We need the piece that carries a piston's push up to a gripper jaw. Measure downward from the jaw's flat underside. An M5×25 socket screw, class 12.9, comes from below, passes through the piece and clamps it against the jaw. It is tightened to 7 N m, about 7 kN, and its thread in the jaw starts 1.2 mm up and is 6.5 mm long.

The piston's axis lies 15.5 mm down, horizontal. A 9.1 mm vertical hole crosses it, in anodised aluminium. Above the piston the piece runs in a slot 9 mm wide and 17.5 mm long, with 8 mm of travel. It is fitted through a 9.5 mm hole underneath, and the bore's lower wall is 28 mm down.

The push is 344 N either way, and it must not tilt the piston. Yearly need: 3,000.

To keep the piston from tilting, the push has to act on its axis. So only a short barrel, 9 mm across and 6 mm long, touches the cross hole, and it is centred 15.5 mm below the jaw. Above it the shank drops to 8 mm, which clears the hole and leaves 0.5 mm a side in the slot.

The piece is 18.5 mm long, so the M5×25 screw reaches 6.5 mm into the jaw. A 5.3 mm bore passes the screw.

The push bends the sleeve at the jaw with 344 N × 15.5 mm = 5.3 N m, or 131 MPa. The clamping force presses the same ring with about 250 MPa, so the joint stays shut.

42CrMo4 bar, turned as sold at about 30 HRC, carries this without heat treatment. Both ends are faced and the piece is blackened. A 30° cone at the barrel's upper end eases it into the piston.

The model, in FreeCAD:

```python
"""Drive pin. Along Z from the face under the screw's head, up to the jaw's underside at DRIVE_L.

BORE_Z, SLOT_Z and DRIVE_Z are heights above the gripper's mounting face: of the piston's axis, the jaw's underside and the pin's lower end.
"""

from math import radians, tan
import FreeCAD as App
import Part
from FreeCAD import Vector

LEAD_IN = 0.3
BORE_Z = 16.5
CONE_ANGLE = 30  # to the pin's axis; leads the barrel into the piston's cross hole
SLOT_Z = 32
DRIVE_D = 8
DRIVE_L = 18.5
DRIVE_BORE = 5.3
BARREL_D = 9
DRIVE_Z = SLOT_Z - DRIVE_L
BARREL_L = 2 * (BORE_Z - DRIVE_Z)

shank, barrel = DRIVE_D / 2, BARREL_D / 2
bore = DRIVE_BORE / 2
profile = Part.makePolygon([
    Vector(bore, 0, 0),
    Vector(barrel - LEAD_IN, 0, 0),
    Vector(barrel, 0, LEAD_IN),
    Vector(barrel, 0, BARREL_L - LEAD_IN),
    Vector(shank, 0, BARREL_L - LEAD_IN + (barrel - shank) / tan(radians(CONE_ANGLE))),
    Vector(shank, 0, DRIVE_L),
    Vector(bore, 0, DRIVE_L),
    Vector(bore, 0, 0),
])
drive_pin = Part.Face(profile).revolve(Vector(0, 0, 0), Vector(0, 0, 1), 360)

result = drive_pin
Part.show(result)
```
